Trim float for a pool vehicle that must hang level in the water. It sits on top of a horizontal pipe. Measure from the pipe's axis and from the float's own middle.

- Lift: at least 20 g net, at depths to 5 m.
- Pipe: 26.7 mm in diameter, sealed, not to be drilled.
- On one side, a fitting 32.6 mm in diameter covers the pipe from 10.5 mm outward. The float must sit on both without rocking.
- On the other side, a second float starts 24 mm away.
- The team moves or removes floats at the poolside when it changes equipment, so fixing must be quick and leave no mark on the pipe.
- Two are needed a year.

Lift needs volume, and depth rules out foam that soaks. Closed-cell foam, 46 x 46 mm in plan and 20 mm high, leaves about 26 cm³ after all cuts. That gives some 25 g net, if the foam is rigid. At 5 m the water presses with 0.05 MPa, which can squeeze soft polyethylene foam by up to a third, to some 17 cm³, too little for 20 g. Extruded polystyrene with a compressive strength of at least 0.2 MPa keeps its volume. Half its length is 23 mm, so it clears the neighbouring float by 1 mm.

A single cable tie is the quickest fixing that leaves the pipe whole. The float is pinched by 6 mm at both sides and on top, so the tie lies in a waist and can't slip off along the pipe.

The underside starts 8 mm above the pipe's axis and is hollowed to the pipe's radius, so its skirts straddle the pipe. From 10 mm out the hollow widens to the fitting's radius, and the float beds on both.

It is milled from a block. The bottom of the waist and the step between the two hollows have 5 mm radii, which a 10 mm ball-nosed cutter leaves.

The part in CadQuery (millimetres):

```python
"""Large float."""

import math
import cadquery as cq

PIPE_D = 26.7
HUB_D = 32.6
SOCKET_DEPTH = 19.5  # how far the fitting's socket reaches over the pipe
TEE_STOP = 14
POST_X = 60
PIPE_R, HUB_R = PIPE_D / 2, HUB_D / 2
TEE_MOUTH_X = POST_X - TEE_STOP - SOCKET_DEPTH
LARGE_FLOAT = dict(length=46, width=46, under=8, top=28, edge=5, pinch=6, x=16)
WAIST_SLOPE = 25
FLOAT_BALL_R = 5


def polar(radius, angle):
    return radius * math.cos(math.radians(angle)), radius * math.sin(math.radians(angle))


def float_step(size):
    """Where, along a float, the bed for the pipe widens for the tee's socket."""
    return TEE_MOUTH_X - size["x"] - 0.5


def float_plan(size):
    end, side, pinch = size["length"] / 2, size["width"] / 2, size["pinch"]
    return (
        cq.Sketch()
        .polygon([(-end, -side), (0, pinch - side), (end, -side), (end, side), (0, side - pinch), (-end, side), (-end, -side)])
        .vertices()
        .fillet(size["edge"] + 2)
    )


size = LARGE_FLOAT

length, step = size["length"], float_step(size)
blend = math.sqrt(FLOAT_BALL_R ** 2 - (FLOAT_BALL_R - HUB_R + PIPE_R) ** 2)
root = size["top"] - size["pinch"] + FLOAT_BALL_R * (1 - 1 / math.cos(math.radians(WAIST_SLOPE)))
flank, rise = polar(length, WAIST_SLOPE)

part = (
    cq.Workplane("XY", origin=(0, 0, size["under"]))
    .placeSketch(float_plan(size))
    .extrude(size["top"] - size["under"])
    .faces(">Z")
    .edges()
    .fillet(size["edge"])
)

waist = (
    cq.Sketch()
    .polygon([(0, root), (flank, root + rise), (-flank, root + rise), (0, root)])
    .vertices("<Y")
    .fillet(FLOAT_BALL_R)
)
part = part.cut(cq.Workplane("XZ").placeSketch(waist).extrude(size["width"], both=True))

bed = (
    cq.Workplane("XY")
    .moveTo(step, HUB_R)
    .lineTo(length, HUB_R)
    .lineTo(length, 0)
    .lineTo(-length, 0)
    .lineTo(-length, PIPE_R)
    .lineTo(step - blend, PIPE_R)
    .radiusArc((step, HUB_R), FLOAT_BALL_R)
    .close()
    .revolve(360, (0, 0, 0), (1, 0, 0))
)

result = part.cut(bed)
```
